The battery bay of a garden robot opens downward and is closed by a screwed cover. This gasket keeps out hose water (IPX6) and must survive repeated opening. Sizes in mm, from the centre of the bay:

- Bay rim: a flat ring, 48 × 104 outside with corner radius 6, and 2.6 wide.
- Cover: a flat face 50 × 106, corner radius 7, with a raised lip 39.6 × 95.6 inside the gasket.
- Four screws at (±13, ±59.5), with collars 8 across that stop the cover 1.2 from the rim.
- The cover is plastic and bends a little between the screws.

Quantity: 30,000 a year.

The stop at 1.2 mm fixes the squeezed height, so the free thickness sets the seal. At 2 mm the foam is squeezed by (2 - 1.2) / 2 = 40% at the screws. That leaves a reserve midway along the long sides, where the cover gives way; how much remains after creep has to be tested. Soft closed-cell foam suits this because it lets no water through and follows the bend without pushing the cover further off.

It is cut from sheet on a steel-rule die. The outline is 50 × 106 mm with radius 7, flush with the cover, and the window is 40 × 96 mm. That gives a band 5 mm wide over a rim of 2.6 mm, with 1.4 mm spare inside and 1 mm outside for misplacement. The window has 0.2 mm of play round the cover's lip, which locates the gasket without glue. The band ends short of the collars, so it needs no screw holes.

The part in CadQuery (millimetres):

```python
"""Bay gasket."""

import cadquery as cq

BAY = (-283, -235, -52, 52, 6)
BAY_GASKET = (2, 1.2)

BAY_SIZE = BAY[1] - BAY[0], BAY[3] - BAY[2]


def flat_piece(size, r, thickness, grow=0):
    return (
        cq.Workplane("XY")
        .rect(size[0] + 2 * grow, size[1] + 2 * grow)
        .extrude(thickness)
        .edges("|Z")
        .fillet(r + grow)
    )


outside = flat_piece(BAY_SIZE, BAY[4], BAY_GASKET[0], grow=1)
window = flat_piece(BAY_SIZE, BAY[4], BAY_GASKET[0], grow=-4)

result = outside.cut(window)
```
